- A fixed tube up the middle of a robot's slewing joint. It leads the cables through and keeps the gearing's grease away from them.
- Datum: the underside of the base's deck, upward positive. The deck is 35 mm thick and bored 90 mm, but a grease recess in its top, 12 mm deep, leaves that bore 23 mm long; the tube is centred there and must seal against grease.
- A ring, 10 mm thick and bored 90.2 mm, lies under the deck and carries the tube.
- A turning lip seal for a 90 mm shaft runs on the tube from 228 to 240 mm.
- A gear with a 96 mm bore turns round it.
- Cables: a bundle 64 mm across, twisting by ±170°. At each end a plastic liner enters, 81.08 mm outside and 10 mm long, bored 72.
- Ends: 15 mm below the datum and 255 mm above it.
- 300 a year.

The space lies between a 64 mm bundle and a 96 mm gear bore. I use precision steel tube with an 80 mm bore, ground to 89.8 mm outside. One ground surface then serves as pilot in the deck and as track for the lip seal, and it clears the gear by 3.1 mm all round.

S355 can be welded, so the carrying ring is welded on below the deck.

- An O-ring groove, 4 mm wide with an 85.3 mm root, lies 12 mm above the datum, inside the deck's bore. It squeezes a 3 mm cord by 0.65 mm and leaves 2.65 mm of wall.
- Both ends are counterbored to 81 mm, 12 mm deep, for a press fit on the liners. They keep the twisting cables off the steel rims.
- The upper end is pushed up through the lip seal, against its lip. A 1 mm chamfer is too short for that: its tip is 87.8 mm across, where this seal needs about 85.3 mm, and the lip could fold back and let grease reach the cables. So the outside has a smooth taper from 85.3 to 89.8 mm over the last 6 mm. It begins 9 mm above the seal, and leaves the end face 1.15 mm wide.

The model, in build123d:

```python
"""Cable tube."""

import math
from build123d import *

LEAD_IN = 1
CABLE_TUBE = dict(d=90, ground=89.8, bore=80, flange=140, flange_t=10, length=255, below=15)
LINER = dict(seat=81, depth=12, bore=72, mouth=84, brim=92, brim_t=6)
SEAL_TAPER = (85.3, 6)  # tip diameter, length; smooth, because the upper end is pushed through the lip seal against its lip


def turned(outline):
    """A solid of revolution about z from corners (diameter, z)."""
    return Solid.revolve(Face(Wire.make_polygon([(d / 2, 0, z) for d, z in outline])), 360, Axis.Z)


def cut(tool, *points):
    """Takes the tool's shape out of the piece in hand, at each point of the places in force."""
    with Locations(*(points or [(0, 0)])):
        add(tool, mode=Mode.SUBTRACT)


def broken(outline, *which, size=LEAD_IN):
    """An outline of corners (diameter, z) with a chamfer at the corners of these numbers."""
    result = []
    for k, (d, z) in enumerate(outline):
        if k not in which:
            result.append((d, z))
            continue
        for e, w in (outline[k - 1], outline[(k + 1) % len(outline)]):
            run = math.hypot((e - d) / 2, w - z)
            result.append((d + (e - d) * size / run, z + (w - z) * size / run))
    return result


def cable_tube_outline(d=CABLE_TUBE["ground"]):
    low, high, bore_d, seat, depth = -CABLE_TUBE["below"], CABLE_TUBE["length"], CABLE_TUBE["bore"], LINER["seat"], LINER["depth"]
    tip, taper = SEAL_TAPER
    return broken([(seat, low), (d, low), (d, high - taper), (tip, high), (seat, high), (seat, high - depth), (bore_d, high - depth - 1), (bore_d, low + depth + 1), (seat, low + depth)], 0, 1, 4)


TUBE_GROOVE = (85.3, 12, 16)  # root diameter, from, to


def groove(root, z0, z1, outer):
    return turned([(root, z0), (outer, z0), (outer, z1), (root, z1)])


with BuildPart() as tube:
    add(turned(cable_tube_outline()))
    cut(groove(*TUBE_GROOVE, CABLE_TUBE["flange"]))

result = tube.part
```
